The rotating top of a drone motor joins its shaft, magnet ring and two propeller blades. Heights count down from the face on which the blades' 14 mm sleeves stand. Their M6 bolts are 30 mm to either side of the axis.

The 15 mm shaft is held from 0 to 12 mm. At 13 mm lies the inner ring of a bearing, 20.4 mm across, which the part must touch. The magnet ring, 110 mm inside and 116 mm outside, begins at 8 mm. Fixed windings rise to 11.5 mm between radii of 36.5 and 48.5 mm.

At 3,350 rpm the rotor gives 310 N and takes 15 N m, while each blade pulls outward with about 6 kN. The windings need cooling air. Dust and spray are present. Yearly need: 8,000.

Everything here must run true to the shaft, so I turn the piece from 6061-T6, with bore and magnet spigot cut in one chucking.

The middle is 10.5 mm thick, which gives the M6 bolts a deep thread and still clears the windings by 1 mm. Outside the blades' seats it thins to 6.5 mm. A 20 mm foot reaches down to the bearing's inner ring only. The 109.96 mm spigot centres the magnet ring.

Air passes through sixteen 13 mm holes above the windings and four of 18 mm nearer the shaft. The inner holes leave solid metal under both blade bolts. Across the narrowest place between the bolts, the thick part still has about 370 mm², so 6 kN gives 16 MPa on average. Tumbling removes burrs from the holes, and anodising protects the surface.

The part in OpenSCAD (millimetres):

```openscad
// Motor bell. Z points up along the shaft; the face on which the blades' sleeves stand lies at z = 91.

$fn = 96;

BLADE_BOLT_R = 30;
MOTOR_D = 116;
RING_BORE = 110;
RING_Z = [49, 83];
SHAFT_D = 15;
BEARING_W = 9;
BEARING_Z = [49, 69];
HUB_Z = 91;

BELL_VENT_R = 46.5;
BELL_VENT_D = 13;
BELL_HOLE_R = 25;
BELL_HOLE_D = 18;
BLADE_BOLT_D = 6;

eps = 0.01;

// Upper side from the bore outward, and under side from the rim inward.
module motor_bell_profile() {
    r = MOTOR_D / 2;
    spigot = RING_BORE / 2 - 0.02;
    rim = RING_Z[1];
    bore = SHAFT_D / 2;
    foot = BEARING_Z[1] + BEARING_W;

    polygon([
        [bore, HUB_Z], [38, HUB_Z], [39.5, rim + 4], [r - 2, rim + 4], [r, rim + 2], [r, rim],
        [spigot, rim], [spigot, rim - 2], [spigot - 0.5, rim - 2.5], [10, rim - 2.5], [10, foot], [bore, foot]
    ]);
}

// Round holes, sunk from the hub's face at the given angles.
module holes(radius, angles, d, depth = 15) {
    for (a = angles)
        rotate([0, 0, a])
            translate([radius, 0, HUB_Z - depth])
                cylinder(d = d, h = depth + eps);
}

difference() {
    rotate_extrude($fn = 192) motor_bell_profile();

    // outer and inner vents, and the blade bolts' M6 threads, drawn as plain 6 mm holes
    holes(BELL_VENT_R, [for (k = [0:15]) k * 360 / 16], BELL_VENT_D);
    holes(BELL_HOLE_R, [60, 120, 240, 300], BELL_HOLE_D);
    holes(BLADE_BOLT_R, [0, 180], BLADE_BOLT_D);
}
```
